- Lines the slot of a horizontal aluminium rail, so that a clear wall pane can stand in it without rattling. The same strip is used below and above the pane.
- Slot: 8.2 mm wide at its mouth, 12 mm deep, 936 mm long between two posts.
- Pane: polycarbonate, 5 mm thick, 1000 mm high, 5.7 kg. It stands on the lower strip and reaches 8 mm into the upper slot.
- The pane must slide in by hand, and must be free to grow with a 20 K rise in temperature.
- Fingers and cleaning cloths touch the joint.
- 600 a year.

A plain tight channel would stop the pane sliding, and a loose one would let it rattle. I separate the two jobs. The groove is 5.2 mm wide, 0.2 more than the pane. Only two thin lips at the mouth press on the pane; they stand 4.4 mm apart and give 0.3 mm on each side.

The channel fills the 8.2 mm slot with 1.5 mm walls. Its 2 mm floor carries the pane and keeps it off the metal. That leaves a groove 10 mm deep. The pane enters the upper one by 8 mm, so it has 2 mm to grow. A metre of polycarbonate grows about 1.4 mm in 20 K.

Flanges 15 mm wide and 1.5 mm thick lie on the rail's face. They cover the slot's edges and stop the strip from being pushed in.

The section is constant, so it is extruded in EPDM and cut to 936 mm.

The model, in CadQuery:

```python
"""Side glazing strip."""

import cadquery as cq

CART_L = 1016
PROFILE = 40  # 40 x 40 T-slot profile, slot 8
HALF = PROFILE / 2
SLOT_W = 8.2
SLOT_DEPTH = 12
POST_Y = (CART_L - PROFILE) / 2
INNER_Y = POST_Y - HALF
STRIP_T, STRIP_W, STRIP_OUT = 1.5, 15, 4
STRIP_FLOOR, STRIP_LIP, STRIP_PLAY, STRIP_GRIP = 2, 1, 0.2, 0.6
PANE_T = 5
PANE_FOOT = SLOT_DEPTH - STRIP_FLOOR


def strip_section():
    """A rubber channel that lines a slot; x points out of it. The pane slides in the groove, and only the two thin lips press on it."""
    wall, lip = (PANE_T + STRIP_PLAY) / 2, (PANE_T - STRIP_GRIP) / 2
    half = [(-PANE_FOOT, wall), (STRIP_T, wall), (STRIP_OUT, lip), (STRIP_OUT, lip + STRIP_LIP), (STRIP_T, wall + STRIP_LIP), (STRIP_T, STRIP_W / 2),
            (0, STRIP_W / 2), (0, SLOT_W / 2), (-SLOT_DEPTH, SLOT_W / 2)]
    return cq.Workplane("XY").polyline(half + [(x, -y) for x, y in half[::-1]]).close()


def strip(length):
    return strip_section().extrude(length / 2, both=True)


def make_side_strip():
    return strip(2 * INNER_Y)


result = make_side_strip()
```
